- Closes the battery well in the underside of a floor robot. Only someone with a tool may open it.
- Datum: the middle of the well, on the flat underside; x sideways.
- Well: 75 × 40 mm. A pocket for the plug, 22 mm wide, runs from it to x 54.
- Fixing points in the underside: x 59 and x −44.5, both on the middle line.
- Pack: 72 × 38 × 38 mm, 200 g. When it touches the well's roof, its lower face is 1 mm above the underside. It must not rattle.
- The floor is 14 mm below; keep at least 10 mm of that free.
- Grit, wet floors, and knocks from door sills.
- 200,000 a year.

The load is only the pack's 2 N and the odd scrape, so a flat ABS plate 2 mm thick will do. It lies on the underside rather than in a recess, which leaves 12 mm to the floor. The screw heads stand 1.8 mm below the plate and leave 10.2 mm, just over the 10 mm asked for, so no higher head may be used.

The plate is 98 × 45 mm and laps the well by 2.5 mm in front and behind. On one side a tongue 28 mm wide covers the plug's pocket and reaches the far screw. Two 2.2 mm screws hold it, so it needs a tool but no hooks or clips.

Two low ribs, 36 mm long and 0.8 mm high, stand 20 mm to each side of the middle. They carry the pack and leave it only 0.2 mm of play up and down. Ribs touch it on two lines, so a slightly bulged pack still fits between them.

The well is 3 mm longer and 2 mm wider than the pack, and nothing on the hatch holds it sideways, so a bare pack would rattle. The pack's designer is therefore asked for strips of soft foam on its four sides, clear of the plug's pocket: 2 mm thick at the ends, where the gap is 1.5 mm, and 1.5 mm thick along the sides, where it is 1 mm. They press on the well's walls and not on the thin hatch, and their grip also damps the 0.2 mm up and down. A pack so held doesn't drop out by itself, and it lies too deep to be grasped. So it also needs a pull tab of tape 0.2 mm thick, flat on its lower face between the ribs, where 0.8 mm is free.

All of it draws straight, without slides.

The model, in CadQuery:

```python
"""Battery hatch. The origin is on the floor under the robot's middle, z up; the brief's datum lies at (0, -58, 14)."""

import cadquery as cq

DRAFT = 0.5
SMALL = 2.2  # thread-forming screws
CLEAR = {SMALL: 2.5}
BELLY = 14
BATTERY_Y = -58
HATCH_SCREWS = [(59, BATTERY_Y), (-44.5, BATTERY_Y)]

tab_end = HATCH_SCREWS[0][0] + 4.5
tab = (
    cq.Workplane("XY", origin=(0, BATTERY_Y, BELLY - 2))
    .center(tab_end / 2, 0)
    .rect(tab_end, 28)
    .extrude(2)
    .edges("|Z")
    .fillet(4)
)
ribs = (
    cq.Workplane("XY", origin=(0, BATTERY_Y, BELLY))
    .pushPoints([(s * 20, 0) for s in (1, -1)])
    .rect(1.6, 36)
    .extrude(0.8, taper=DRAFT)
)
holes = (
    cq.Workplane("XY", origin=(0, 0, BELLY - 2))
    .pushPoints(HATCH_SCREWS)
    .circle(CLEAR[SMALL] / 2)
    .extrude(2)
)

hatch = (
    cq.Workplane("XY", origin=(0, BATTERY_Y, BELLY - 2))
    .rect(98, 45)
    .extrude(2)
    .edges("|Z")
    .fillet(4)
    .union(tab)
    .union(ribs)
    .cut(holes)
)

result = hatch
```
